- Keeps rain and sweat out of a cover over two small motors under a hydraulic block. Datum: the block's flat underside. It is flush with the cover at the back, but its sides draw in toward the front: at the two front corners its edge lies up to 0.9 mm inside the cover's outline.
- Cover: open upward, rim 17.9 × 42 mm outside and 1.5 mm wide, corners 9 mm radius at the back and 3.5 mm in front.
- One screw on the centre line, with a spacer, stops the rim 1.0 mm below the block.
- A motor plate, 4.5 mm thick, is screwed to the block inside the rim; its edge lies 1.7 mm inside the cover's outline all round.
- No pressure, but shaking at every step. Taken off for motor repairs.
- Needed: 1,000 a year.

With the gap fixed at 1.0 mm by the spacer, the sheet's thickness sets the squeeze. I take 1.5 mm closed-cell EPDM sponge, which is pressed by a third: enough to follow small errors in a moulded rim, yet soft enough for a single screw.

The ring's inner edge has the same outline as the motor plate, so the plate locates it during assembly and no glue or groove is needed. Outside it stands 0.3 mm past the cover, which keeps the whole 1.5 mm rim on sponge if the cover sits slightly off. That makes the ring 2 mm wide. At the two front corners, though, the block presses the sponge on only 0.6 mm of the rim's width, and on 0.4 mm if the cover sits 0.2 mm off: too little to keep rain out surely. The ring can't mend that, so once the cover is screwed on, a bead of neutral-cure silicone is laid from block to cover over the joint, round each front corner and 10 mm back along the edge. I take an alkoxy type, since oxime types can crack the polycarbonate in the cover's PC-ABS, and of it an electronics grade low in volatile siloxanes, since their vapour can foul the brushes of the motors inside. The sponge stands up to 1.2 mm past the block there, so the bead covers it and grips 2 mm of bare block and 2 mm of bare cover, both wiped free of oil first. Block and cover, 42 mm wide, later slide into the shin through a 46 mm opening, with 2 mm to spare on each side. The bead is therefore smoothed to stand at most 1.5 mm past the cover's sides, which leaves 1.2 mm of silicone over the sponge's edge, and it cures before they go in. It is cut for motor repairs and then renewed. The ring is laser cut from sheet, so there is no tool to pay for.

The model, in build123d:

```python
"""Can gasket: the ring between the motors' cover (the can) and the block, drawn unpressed.

z = 0 is its lower face, on the cover's rim; its top, z = 1.5, meets the block's underside.
x runs forward, from the hydraulic cylinder's axis 17.6 mm in front of the cover.
At assembly, a bead of silicone goes over the joint round both front corners.
"""

from build123d import *

BLOCK_BACK = -35.5
BLOCK_W = 42
BLOCK_R = 9
CAN_WALL = 1.5
CAN_FRONT = -17.6
GASKET_T = 1.5


def can_outline(less):
    with BuildSketch() as outline:
        with Locations(((BLOCK_BACK + CAN_FRONT) / 2, 0)):
            Rectangle(CAN_FRONT - BLOCK_BACK - 2 * less, BLOCK_W - 2 * less)
        fillet(outline.vertices().group_by(Axis.X)[0], BLOCK_R - less)
        fillet(outline.vertices().group_by(Axis.X)[-1], 3.5 - less)
    return outline.sketch


with BuildPart() as gasket:
    extrude(can_outline(-0.3) - can_outline(CAN_WALL + 0.2), GASKET_T)

result = gasket.part
```
